- Job: two of these pins, one on each side, let a robot's balancer barrel swing in its cast turret.
- Turret: a 50 mm bore, 29 to 31 mm long, behind a machined face at least 103 mm across. Four M6 holes lie in that face on a 74 mm circle. Depths are from this face.
- Barrel: a sealed drawn-cup needle bearing without an inner ring, for a 40 mm journal, from 34 to 54 mm deep. Its bore is free to 60 mm.
- Load: the balancer pulls with up to 25 kN, shared by the two pins.
- Motion: about 24° either way, at every arm movement.
- Fitting: from outside, once the barrel hangs in place.
- Number: 6,000 a year.

The needles run straight on the pin, so its journal must be nearly as hard as a bearing ring. I turn the pin from 42CrMo4, harden only the journal by induction to 56 HRC, and grind it. The rest stays tough.

There are three steps. A 40 mm journal reaches 56 mm deep and covers the whole bearing, with the chamfer of the pin's end beyond it. A 50 mm shank fills the turret's bore. A 94 mm flange, 12 mm thick, sits on the face and takes the four M6 screws, with their heads sunk below its surface.

Each pin carries 12.5 kN at the middle of the bearing, 10.5 mm beyond the step. That bends the 40 mm section with 131 N m, or 21 MPa, so the bearing sets the size and not the strength. Since the larger diameters lie outward, the pin slides in from outside. Blackening protects the flange.

The needles and the inner seal set the journal's size. I grind it to 40 h6 (39.984 to 40.000 mm) and draw it at the middle, 39.992 mm. With the shank's 0.04 mm of play it would measure 39.96 mm, which is 0.024 mm under the least that h6 allows and gives the needles too much play. A pin that ended level with the bearing, at 54 mm, would lose its last millimetre to the chamfer, just where the inner seal needs it. At 56 mm the full diameter runs to 55 mm, 1 mm past the bearing, and the barrel's bore still leaves 4 mm free.

The part in OpenSCAD (millimetres):

```openscad
// Trunnion pin.

$fn = 192;

eps = 1;

CLEARANCE = 6.6;  // for M6
SLIP = 0.04;
JOURNAL_UNDER = 0.008;  // the middle of 40 h6, which is 39.984 to 40.000: the needles run straight on the pin
TRUNNION_SPAN = 187;
PIN_D = 40;
PIN_SHANK = 50;
PIN_CAP = 94;
PIN_CAP_THICK = 12;
PIN_SCREW_GRIP = 5;  // the heads bear this high above the cap's underside
PIN_SCREW_RING = 37;
PIN_SCREW_COUNT = 4;
PIN_SCREW_FIRST = 45;
PIN_SCREW_HEAD = 11;
BARREL_BOSS = 153;

shank = TRUNNION_SPAN - BARREL_BOSS - 0.5;
long = TRUNNION_SPAN - BARREL_BOSS + 22;  // the end's chamfer lies beyond the 20 mm bearing and its inner seal
chamfer = 1;

// A turned profile with a chamfer on every outside corner.
module pin() {
    journal_r = (PIN_D - JOURNAL_UNDER) / 2;
    shank_r = (PIN_SHANK - SLIP) / 2;
    cap_r = PIN_CAP / 2;

    rotate_extrude()
        polygon([
            [0, -long],
            [journal_r - chamfer, -long],
            [journal_r, -long + chamfer],
            [journal_r, -shank],
            [shank_r - chamfer, -shank],
            [shank_r, -shank + chamfer],
            [shank_r, 0],
            [cap_r - chamfer, 0],
            [cap_r, chamfer],
            [cap_r, PIN_CAP_THICK - chamfer],
            [cap_r - chamfer, PIN_CAP_THICK],
            [0, PIN_CAP_THICK]
        ]);
}

// Clearance hole and sunk head seat of one cap screw.
module screw_cut() {
    translate([0, 0, -eps])
        cylinder(d = CLEARANCE, h = PIN_SCREW_GRIP + 2 * eps);
    translate([0, 0, PIN_SCREW_GRIP])
        cylinder(d = PIN_SCREW_HEAD, h = PIN_CAP_THICK - PIN_SCREW_GRIP + eps);
}

difference() {
    pin();
    for (k = [0 : PIN_SCREW_COUNT - 1])
        rotate([0, 0, PIN_SCREW_FIRST + k * 360 / PIN_SCREW_COUNT])
            translate([PIN_SCREW_RING, 0, 0])
                screw_cut();
}
```
